Two thin side plates hold the pivot of a pair of drumsticks. This block joins their feet and fixes them to a base panel. Datum: the middle of the block's underside.

- Side plates: inner faces exactly 26 mm apart; their feet are 18 mm deep, centred on the datum.
- Plate screws, 2.2 x 13 mm: 22 mm up and 1 mm ahead of the middle, one from each side. The left one passes 3 mm of plate, the right one 6 mm.
- Base screw, 3 x 16 mm: from below at the datum, through 6 mm of panel.
- Moving rods pass 12 mm behind the datum.
- Worst load: 30 N upward, shared by the plates, 3 mm behind the datum.
- 10 a year, for indoor use.

The block needs a true width, glue area and depth for three screws. Planed pine gives all of these from a single saw cut: a bar of 26 x 18 mm, cut 30 mm long.

The 26 mm width sets the gap between the plates, so it comes from the planed faces and not from the saw. The depth matches the plates' feet and ends 3 mm short of the rods. At 30 mm high, each side offers 540 mm² for glue, and the joint carries only about 0.03 MPa.

All pilots are 10.5 mm deep. The side ones, 1.5 mm across, end 5 mm apart; the base screw's, 2.1 mm across, stops over 10 mm below them, so no screws meet. The base screw sits in end grain, which holds less well. The load also pulls 3 mm behind it, so the block prises on its front edge, 9 mm ahead of the screw, which then takes 30 x 12 / 9 = 40 N. But over 10 mm of a 3 mm thread that is only about 0.4 MPa.

CAD program (build123d, mm):

```python
"""Tower block."""

from build123d import *

PILOT = 2.1
SMALL_PILOT = 1.5
PILOT_DEPTH = 10.5
BOARD = 3  # fibreboard
LEVEL = 75  # height above the table, 3 mm below the block's underside
BASE_TOP = LEVEL + BOARD
STICK_PITCH = 22
SIDE_GAP = 0.5  # between each drumstick and its side plate
TOWER_W = STICK_PITCH + BOARD + 2 * SIDE_GAP
TOWER_Y, TOWER_H = (157, 175), 30
TOWER_SCREW = (165, 100)  # y, z
UP = (Align.CENTER, Align.CENTER, Align.MIN)
X = Vector(1, 0, 0)
Z = Vector(0, 0, 1)


def facing(way, x=0, y=0, z=0):
    """A place whose z points that way."""
    return Plane((x, y, z), z_dir=way).location


def drill(way, points, d, depth=None, sink=None):
    """Holes in the face that looks that way."""
    with Locations(*[facing(way, *point) for point in points]):
        if sink:
            CounterSinkHole(d / 2, sink / 2, depth, counter_sink_angle=90)
        else:
            Hole(d / 2, depth)


depth = TOWER_Y[1] - TOWER_Y[0]
with BuildPart() as block:
    Box(TOWER_W, depth, TOWER_H, align=UP)
    for way in (-X, X):
        drill(way, [(way.X * TOWER_W / 2, TOWER_SCREW[0] - sum(TOWER_Y) / 2, TOWER_SCREW[1] - BASE_TOP)], SMALL_PILOT, PILOT_DEPTH)
    drill(-Z, [(0, 0, 0)], PILOT, PILOT_DEPTH)

result = block.part
```
